- The sole on which a suction pool cleaner stands and slides. It also keeps a loose, turning disc on the cleaner's foot.
- Heights are from the floor, radii from the foot's axis.
- Foot: flat underside at 13.7 mm. Six legs at 60° steps, 10 mm wide, radius 48.5 to 51, reach down to 7 mm. Each has a 1.2 mm outward barb whose sloping back ends at 11 mm.
- Disc: bore 103 mm, underside at 14 mm; it must turn on this part.
- Water and grit come in from all round to a mouth about 75 × 50 mm in the foot; they need at least 1600 mm² and 10 mm of height.
- The suction presses it down with about 20 N. When the cleaner is lifted out, the disc, under 0.5 kg, hangs on it.
- Comes off by hand. Pool tiles, chlorine. 30,000 a year.

It is moulded in TPU, which slides on tiles without scratching them and gives enough for the legs to snap in.

A flat ring, 2.7 mm thick, reaches from radius 38 to 58. Its top lies against the foot's underside, and about 6 mm of it stands out under the disc's bore as a bearing. Its underside lies at 11 mm, just where the legs' barbs end, so they hook below it. Their sloping backs let a firm pull free the pad.

Six shoes, 18 mm wide, stand where the legs are. Each is hollow, so the barb has about 0.6 mm of room and the leg stays clear of the floor. The gaps between the shoes are 11 mm high and give about 1800 mm² for water and grit.

The pad parts under the ring: one mould half forms the shoes and their pockets, the other the ring and its slots.

The model, in build123d:

```python
"""Foot pad. Soft sole: a ring, which is the lower wall of the disc's groove, on six shoes; the foot's legs click in through it"""

from build123d import *

DRAFT = 1
SLIP = 0.3  # over a size that slides into a moulded seat
HEAD_SEAT, SEAT_FLOOR = 15.2, 1.5  # top of the foot's bottom wall, and that wall's thickness; the pad reaches up to its underside
SKIRT_R, SKIRT_WALL = 51, 2.5
LEG_W = 10
LEG_BARB = 1.2
PAD_R, PAD_MOUTH_R, PAD_HEIGHT = 58, 38, HEAD_SEAT - SEAT_FLOOR
SHOE_COUNT, SHOE_W, SHOE_R, SHOE_RAMP, CHANNEL_H = 6, 18, 43, 2, 11  # the channels lie between the pad's shoes


def turned(points):
    """A solid of revolution about z from (radius, height) points."""
    with BuildPart() as part:
        with BuildSketch(Plane.XZ):
            Polygon(*points, align=None)
        revolve(axis=Axis.Z)
    return part.part


def shoe_outline(inner, outer, width):
    """Part of a ring, between parallel sides."""
    with BuildSketch() as sketch:
        Circle(outer)
        Circle(inner, mode=Mode.SUBTRACT)
        Rectangle(2 * outer, width, align=(Align.MIN, Align.CENTER), mode=Mode.INTERSECT)
    return sketch.sketch


inner = SKIRT_R - SKIRT_WALL
with BuildPart() as shoe:
    add(turned([(SHOE_R + 0.6, 0), (PAD_R - SHOE_RAMP - 1, 0), (PAD_R - SHOE_RAMP, 1.5), (PAD_R, CHANNEL_H), (SHOE_R, CHANNEL_H)]))
    with BuildSketch(Plane.XY.offset(CHANNEL_H)):
        Rectangle(2 * PAD_R, SHOE_W, align=(Align.MIN, Align.CENTER))
    extrude(amount=-CHANNEL_H, taper=3, mode=Mode.INTERSECT)
    extrude(shoe_outline(inner - 1.6, SKIRT_R + LEG_BARB + 0.8, LEG_W + 2), CHANNEL_H, taper=DRAFT, mode=Mode.SUBTRACT)
with BuildPart() as pad:
    add(turned([(PAD_MOUTH_R, CHANNEL_H), (PAD_R, CHANNEL_H), (PAD_R - 0.1, PAD_HEIGHT), (PAD_MOUTH_R + 0.1, PAD_HEIGHT)]))
    slot = extrude(Plane.XY.offset(CHANNEL_H) * shoe_outline(inner - 0.1, SKIRT_R + 0.05, LEG_W + SLIP), PAD_HEIGHT - CHANNEL_H, taper=-4, mode=Mode.PRIVATE)
    with PolarLocations(0, SHOE_COUNT, 180 / SHOE_COUNT):
        add(slot, mode=Mode.SUBTRACT)
        add(shoe.part)

result = pad.part
```
